A toothed belt raises and lowers a sliding door; this part ties the belt to the door's steel arm.

Measure from the belt's pitch line and from the arm's face (at one of the two doors, the face of spacers on the arm).

- Belt: 2 mm pitch, round teeth, 6 mm wide. The body reaches 0.38 mm behind the pitch line and 0.25 mm in front, before the teeth.
- The belt's near edge runs 3.5 mm off the arm's face.
- Two M3 screws come through the arm, 16 mm apart along the belt and 8 mm from the pitch line on the toothed side.
- The belt's other run passes 19 mm away on that same side, and a fixed frame lies 13 mm off the arm's face.
- Pull: up to 91 N upward and less downward, many times a day.
- The endless belt must go in without being cut.
- Two a robot make 4,000 a year.

An endless belt can only enter sideways, so the clamp is a comb: two jaws stand on a 3 mm back plate, and the belt slips in between them edge first. Once the plate is against the arm, the belt runs 0.5 mm clear of it.

The gap between the jaws is 0.63 mm at the plate, the thickness of the belt's body. Ten grooves in one jaw take its teeth, so 91 N comes to about 9 N a tooth and nothing relies on friction. The teeth are 0.75 mm high: in grooves 0.7 mm deep the belt would be 0.05 mm too thick to slip in freely, so the grooves are 0.8 mm deep.

The jaws end 10.5 mm from the arm, 2.5 mm short of the frame. The plate reaches 13 mm toward the other run and stays clear of it.

PA6 suits the small, repeatedly loaded teeth. Moulding makes them at no extra work, since grooves, jaws and bosses all lie along one pull. Straight sides 7.5 mm deep would grip the tool as the nylon shrinks onto it, so the grooves and the jaws' sides lean 0.5°, and the outermost sides 1°. This opens the gap from 0.63 mm at the plate to 0.76 mm at the jaws' ends, where the belt's teeth still reach 0.62 mm into the grooves. Two bosses 8 mm across take threaded inserts, because M3 threads cut in nylon would not stand repeated service.

CAD program (build123d, mm):

```python
"""Belt clamp."""

import math
from build123d import *

DRAFT = 1
INSERT_D = 4
BELT_PITCH = 2
BELT_LAND, BELT_BACK = 0.25, 0.38  # inside and outside the pitch line
CLAMP_L, CLAMP_SCREWS, CLAMP_SCREW_OFFSET = 26, 16, -8
UP = (Align.CENTER, Align.CENTER, Align.MIN)


def rise(degrees):
    return math.tan(math.radians(degrees))


def level(z, way=1, x=0, y=0):
    return Plane((x, y, z), (1, 0, 0), (0, 0, way))


def oblong(width, height, radius=0, at=(0, 0)):
    with BuildSketch() as shape:
        with Locations(at):
            if radius * 2 >= height:
                SlotOverall(width, height)
            elif radius:
                RectangleRounded(width, height, radius)
            else:
                Rectangle(width, height)
    return shape.sketch


def pad(plane, sketch, length, taper=0):
    """The sketch raised from the plane; a taper narrows it as it rises."""
    with BuildPart() as solid:
        with BuildSketch(plane):
            add(sketch)
        extrude(amount=length)
        if taper:
            draft([f for f in solid.faces() if abs(f.normal_at().dot(plane.z_dir)) < 0.5], plane, taper)
    return solid.part


def peg(plane, diameter, length, taper=0):
    """A round boss or hole from the plane; a taper widens it as it goes."""
    with BuildPart(plane) as solid:
        if taper:
            Cone(diameter / 2, diameter / 2 + length * rise(taper), length, align=UP)
        else:
            Cylinder(diameter / 2, length, align=UP)
    return solid.part


CLAMP_PLATE, CLAMP_DEPTH, CLAMP_TOOTH, CLAMP_DRAFT = 3, 10.5, 0.8, 0.5

# its back lies on z = 0 and the belt runs along x; ten grooves take the belt's teeth
jaw, groove = 2.4, BELT_LAND + CLAMP_TOOTH
back = oblong(CLAMP_L, BELT_BACK + jaw - CLAMP_SCREW_OFFSET + 5, 2, (0, (-CLAMP_SCREW_OFFSET + 5 - BELT_BACK - jaw) / 2))
# plate and jaws are sketched with y toward the belt's toothed side
smooth_jaw = oblong(CLAMP_L - 5, jaw, 0, (0, -BELT_BACK - jaw / 2))
with BuildSketch() as grooved_jaw:
    add(oblong(CLAMP_L - 5, jaw, 0, (0, BELT_LAND + jaw / 2)))
    with Locations((0, groove)):
        with GridLocations(BELT_PITCH, 0, 10, 1):
            Trapezoid(1.4, CLAMP_TOOTH, 65, align=(Align.CENTER, Align.MAX), mode=Mode.SUBTRACT)
with BuildPart() as clamp:
    add(pad(level(0, -1), back, CLAMP_PLATE))
    for shape in (smooth_jaw, grooved_jaw.sketch):  # gap and grooves open toward the jaws' ends
        add(pad(level(-CLAMP_PLATE, -1), shape, CLAMP_DEPTH - CLAMP_PLATE, CLAMP_DRAFT))
    add(pad(level(0, -1), back, CLAMP_DEPTH, DRAFT), mode=Mode.INTERSECT)
    for x in (-CLAMP_SCREWS / 2, CLAMP_SCREWS / 2):
        add(peg(level(-7, 1, x, CLAMP_SCREW_OFFSET), 2 * INSERT_D, 7 - CLAMP_PLATE, DRAFT))
        add(peg(level(-7, 1, x, CLAMP_SCREW_OFFSET), INSERT_D, 7), mode=Mode.SUBTRACT)

result = clamp.part
```
